- Links a hand lever to a small clamp jaw, so that lifting the lever shuts the jaw with a limited force.
- Works on two 3 mm pins, 21.5 mm apart at rest.
- Once the jaw has shut, the lever still moves the pins about 1.2 mm further apart. The pull should then be 12 to 15 N.
- Room: a layer 2.9 mm deep between the lever and the jaw. A hub of 6 mm radius lies to one side, its centre 8.6 mm from the line through the pins. The other side is free for 17.8 mm from that line, up to the lever's knob.
- Moves at every release, thousands of times, with sweat about.
- Five a year.

The rod has to be the spring as well as the link. A straight strip of the same section would stretch at about 12,000 N/mm, so a hundredth of a millimetre of error would add 120 N.

A bow solves it. The strip leaves the line of the pins on the free side and swings round 14 mm out, to its middle. At 1.4 mm wide and 1 mm thick it gives 11.5 N/mm, so 1.2 mm of stretch pulls with 14 N. At the crown that is 14 x 14 = 196 N mm on 1 x 1.4² / 6 = 0.33 mm³, or 600 MPa. Stainless spring steel 301 takes this again and again.

The whole shape is flat, so it is laser-cut from sheet without bending or coiling. The eyes have 3 mm radius and are drilled to 3.1 mm in a jig, to turn freely on their pins.

The model, in CadQuery:

```python
"""Connecting rod, drawn about the hub's centre."""

from math import cos, hypot, radians, sin
import cadquery as cq

JAW_REACH = 27
CRANK_R = 9.5
BOW_T, BOW_W, BOW_DEPTH, BOW_EYE = 1, 1.4, 14, 3  # the connecting rod is a bow spring of 11.5 N/mm, which sees under 600 MPa
HANDLE_ANGLE = 224

CRANK_AT = (CRANK_R * cos(radians(HANDLE_ANGLE)), CRANK_R * sin(radians(HANDLE_ANGLE)))
JAW_END = (0, -JAW_REACH)

way = (JAW_END[0] - CRANK_AT[0], JAW_END[1] - CRANK_AT[1])
r = hypot(*way) / 2
leg = BOW_DEPTH - r
side = BOW_W / 2

# x runs from the crank's eye to the jaw's eye, and the bow hangs towards -y
plane = cq.Plane(origin=(*CRANK_AT, 0), xDir=(*way, 0), normal=(0, 0, 1))
eyes = [(0, 0), (2 * r, 0)]

rod = (
    cq.Workplane(plane)
    .moveTo(-side, 0)
    .lineTo(-side, -leg)
    .threePointArc((r, -BOW_DEPTH - side), (2 * r + side, -leg))
    .lineTo(2 * r + side, 0)
    .lineTo(2 * r - side, 0)
    .lineTo(2 * r - side, -leg)
    .threePointArc((r, -BOW_DEPTH + side), (side, -leg))
    .lineTo(side, 0)
    .close()
    .extrude(BOW_T)
    .pushPoints(eyes)
    .circle(BOW_EYE)
    .extrude(BOW_T)
    .pushPoints(eyes)
    .circle(3.1 / 2)
    .cutBlind(BOW_T)
)

result = rod
```
